- Closes the belt box at the rear of a robot's forearm, and carries two motors and a pulley bearing.
- Datum: the forearm's axis; x runs along the box.
- Belt box: outside from x −146 to 52 and ±43 high; its room from −140 to 40 and ±32.
- On the axis, inner side: a 30 × 42 × 7 ball bearing, flush with the box's rim. A shaft passes through to the outside.
- On the axis, outer side: a motor that drives that shaft directly and must run true with the bearing.
- At x −105, outer side: a second such motor, driving a belt to the axis; it needs 2 mm of travel each way to tension it.
- Each motor: 72 mm square with its corners rounded to 89 mm across, 3 kg, 172 mm long, pilot 60 × 2.5, four M5 screws on a 75 mm circle.
- The box warms up in use, and must stay shut to spatter.
- 400 a year.

Bearing and first motor must share one axis, and that axis must match the arm's. So both seats are in one piece, and two 5 mm pins place that piece on the box. I mill it from 6061 plate in two set-ups. The second is probed off the shaft bore made in the first, which keeps the motor pilot true to the bearing.

The thickness follows from the seats: 7 mm for the bearing, 2.7 mm for the pilot, and a 1.3 mm lip between them for the bearing to rest on make 11 mm. The outline is the belt box's own, 198 × 86 mm. Six M5 screws lie in the box's walls, clear of the belt room.

The second motor's pilot runs in a slot of 60.2 mm, and its screws pass 9 mm holes, which gives 5 mm screws the 2 mm each way. They need a loose nut plate behind. The first motor's threads are cut in the plate itself. A small breather thread in the edge lets warm air out; it is drilled and tapped in a jig, which makes a third clamping.

The part in CadQuery (millimetres):

```python
"""Motor plate."""

import math
import cadquery as cq

LEAD_IN = 0.5
PRESS = 0.01
CLEAR = {3: 3.4, 4: 4.5, 5: 5.5, 6: 6.6, 8: 9, 10: 11, 12: 13.5, 20: 22}


def polar(r, angle, about=(0, 0)):
    return (about[0] + r * math.cos(math.radians(angle)), about[1] + r * math.sin(math.radians(angle)))


def ring(d, count, start=0, about=(0, 0)):
    return [polar(d / 2, start + 360 * k / count, about) for k in range(count)]


def grid(xs, ys):
    return [(x, y) for x in xs for y in ys]


MOTOR_PILOT, MOTOR_CIRCLE, MOTOR_SCREW = 60, 75, 5
PILOT_H = 2.5

BELT_BOX_Y = (-146, 52)
BELT_BOX_H = 86
BELT_BOX_R = 10
SIDE_MOTOR_Y, PLATE_T = -105, 11
MOTOR_SLIDE = 2
SLIDE_SCREWS = ring(MOTOR_CIRCLE, 4, 45, (SIDE_MOTOR_Y, 0))
SLIDE_HOLE = MOTOR_SCREW + 2 * MOTOR_SLIDE
PLATE_SCREWS = grid((-139, -52, 38), (-37, 37))
PLATE_PINS, PLATE_PIN = [(46, -20), (-63, 37)], (5, 20)  # they keep the plate's bearing seat and motor pilot on the arm's axis
PULLEY_BEARING = (30, 42, 7)
SHAFT_BORE = 38
BREATHER_AT = (0, PLATE_T / 2)
BREATHER = (5, 11)  # diameter, depth

INSIDE = cq.Workplane("XY")
MOTORS = cq.Workplane("XY", origin=(0, 0, PLATE_T))
EDGE = cq.Workplane("YZ", origin=(BELT_BOX_Y[0], *BREATHER_AT))

motor_plate = (
    cq.Workplane("XY")
    .center(sum(BELT_BOX_Y) / 2, 0)
    .rect(BELT_BOX_Y[1] - BELT_BOX_Y[0], BELT_BOX_H)
    .extrude(PLATE_T)
    .edges("|Z")
    .fillet(BELT_BOX_R)
)

# pulley bearing, shaft bore and motor pilot, with their lead-ins
motor_plate = (
    motor_plate
    .copyWorkplane(MOTORS)
    .pushPoints([(0, 0)])
    .cboreHole(SHAFT_BORE, MOTOR_PILOT, PILOT_H + 0.2)
    .copyWorkplane(INSIDE)
    .circle((PULLEY_BEARING[1] - PRESS) / 2)
    .cutBlind(PULLEY_BEARING[2])
)
for side in ("<Z", ">Z"):
    motor_plate = motor_plate.faces(side).edges(cq.selectors.RadiusNthSelector(-1)).chamfer(LEAD_IN)

# motor slide
motor_plate = (
    motor_plate
    .copyWorkplane(MOTORS)
    .center(SIDE_MOTOR_Y, 0)
    .slot2D(MOTOR_PILOT + 0.2 + 2 * MOTOR_SLIDE, MOTOR_PILOT + 0.2)
    .cutBlind(-PLATE_T)
)

# plate pins, motor screws, slide screws and plate screws
motor_plate = (
    motor_plate
    .copyWorkplane(MOTORS)
    .pushPoints(PLATE_PINS)
    .hole(PLATE_PIN[0])
    .pushPoints(ring(MOTOR_CIRCLE, 4, 45))
    .hole(MOTOR_SCREW)
    .pushPoints(SLIDE_SCREWS)
    .hole(SLIDE_HOLE)
    .pushPoints(PLATE_SCREWS)
    .hole(CLEAR[5])
)

# breather, from the edge into the motor slide
motor_plate = motor_plate.cut(EDGE.circle(BREATHER[0] / 2).extrude(BREATHER[1]))

result = motor_plate
```
